The deck closes the floor frame of a palletizing robot and carries its pedestal. Datum: the robot's swivel axis, x forward; sizes in mm.

- Frame below, of 90 mm tube, T-shaped: x -810 to 470 at y ±405, then to x 740 at y ±675.
- Four pedestal legs, 100 square, at (±140, ±140), above cross tubes; each pushes or pulls up to 8 kN.
- Floor anchors in the tubes at (-765, ±360) and (695, ±630), set from above through 30 mm ways; flush plugs of 34 close them.
- Cable glands with 9 mm of thread: M25 x 1.5 at (-640, -60); M16 x 1.5 at (±72, 262), (60, 296) and (-340, 300).
- A 40 mm grommet at (0, 0).
- M6 screws at (-758, ±120), (-720, 180), (-560, 180), (-450, 180), (±27, 270) and (-420, 100).
- Dry hall; 200 a year.

The deck has to tie the frame together, take the legs' welds and hold many small fittings. One flat plate does all three. I cut it by laser from S235, which welds readily to tube and legs.

The outline follows the frame's outer edges. The legs stand over cross tubes, so their 8 kN goes straight down and hardly bends the plate.

The fittings set the thickness. A gland has 9 mm of thread, so 10 mm takes all of it, and an M6 screw finds enough thread without a nut underneath, where no hand could reach. The five gland holes and eight M6 holes are therefore tapped in the plate.

The anchor holes are 34 mm, wider than the 30 mm tool ways below, so drill and socket pass and the plugs sit flush. The 40 mm hole in the middle takes the grommet directly.

CAD program (FreeCAD, mm):

```python
"""Deck."""

import FreeCAD as App
import Part
from FreeCAD import Vector

X, Z = Vector(1, 0, 0), Vector(0, 0, 1)
TUBE = 90
DECK = 10
DECK_Z = TUBE + DECK
PLATFORM_REAR, PLATFORM_FRONT, HEAD_REAR, STEM_HALF, HEAD_HALF = -810, 740, 470, 405, 675
MAINS_HOLE = Vector(-640, -60, DECK_Z)
MAINS_GLAND = 25
AIR_GLAND = 16
REGULATOR_AT = Vector(0, 270, DECK_Z)
REGULATOR_FOOT = (70, 30, 3)
AIR_HOLES = [REGULATOR_AT + Vector(x, y, 0) for x, y in ((-72, -8), (72, -8), (60, 26))]  # supply, air to the arm, the pressure switch's lead
FIELD_HOLE = Vector(0, 0, DECK_Z)
DECK_HOLE = 40
ANCHOR_INSET = 45
DECK_PLUG = 34
POST_THICK = 8
SKIN = 2
CABINET_REAR = -783
CABINET_HALF = 216
BACK_PLATE_THICK = 4
PANEL_Y = CABINET_HALF - SKIN - POST_THICK - BACK_PLATE_THICK
SIDE_SOCKET_X = {"release": -500, "pendant": -420, "guard": -340}
GUARD_HOLE = Vector(SIDE_SOCKET_X["guard"], 300, DECK_Z)
EARTH_BAR_X = -420


def holes(points, way, d, depth):
    """Plain holes from mouths that look along way."""
    return [Part.makeCylinder(d / 2, depth, p - way * depth, way) for p in points]


def prism(points, thick):
    outline = Part.makePolygon(points + points[:1])
    return Part.Face(outline).extrude(Z * thick)


EARTH_SCREW = Vector(EARTH_BAR_X, 100, DECK_Z)
ANCHORS = [Vector(x, s * y, DECK_Z) for x, y in ((PLATFORM_REAR + ANCHOR_INSET, STEM_HALF - TUBE / 2), (PLATFORM_FRONT - TUBE / 2, HEAD_HALF - ANCHOR_INSET)) for s in (-1, 1)]
REGULATOR_SCREWS = [REGULATOR_AT + X * (s * (REGULATOR_FOOT[0] / 2 - 8)) for s in (-1, 1)]
CONSOLE_SCREWS = [Vector(CABINET_REAR + 25, y, DECK_Z) for y in (-120, 120)]
PANEL_FOOT_SCREWS = [Vector(x, PANEL_Y - 22, DECK_Z) for x in (-720, -560, -450)]

half = [(PLATFORM_REAR, STEM_HALF), (HEAD_REAR, STEM_HALF), (HEAD_REAR, HEAD_HALF), (PLATFORM_FRONT, HEAD_HALF)]
deck = prism([Vector(x, y, TUBE) for x, y in [(x, -y) for x, y in half] + half[::-1]], DECK)
for mouths, d in (([MAINS_HOLE], MAINS_GLAND), ([*AIR_HOLES, GUARD_HOLE], AIR_GLAND), ([FIELD_HOLE], DECK_HOLE), (ANCHORS, DECK_PLUG)):
    deck = deck.cut(holes(mouths, Z, d, DECK))
deck = deck.cut(holes([*CONSOLE_SCREWS, *PANEL_FOOT_SCREWS, *REGULATOR_SCREWS, EARTH_SCREW], Z, 6, DECK))

result = deck
Part.show(result)
```
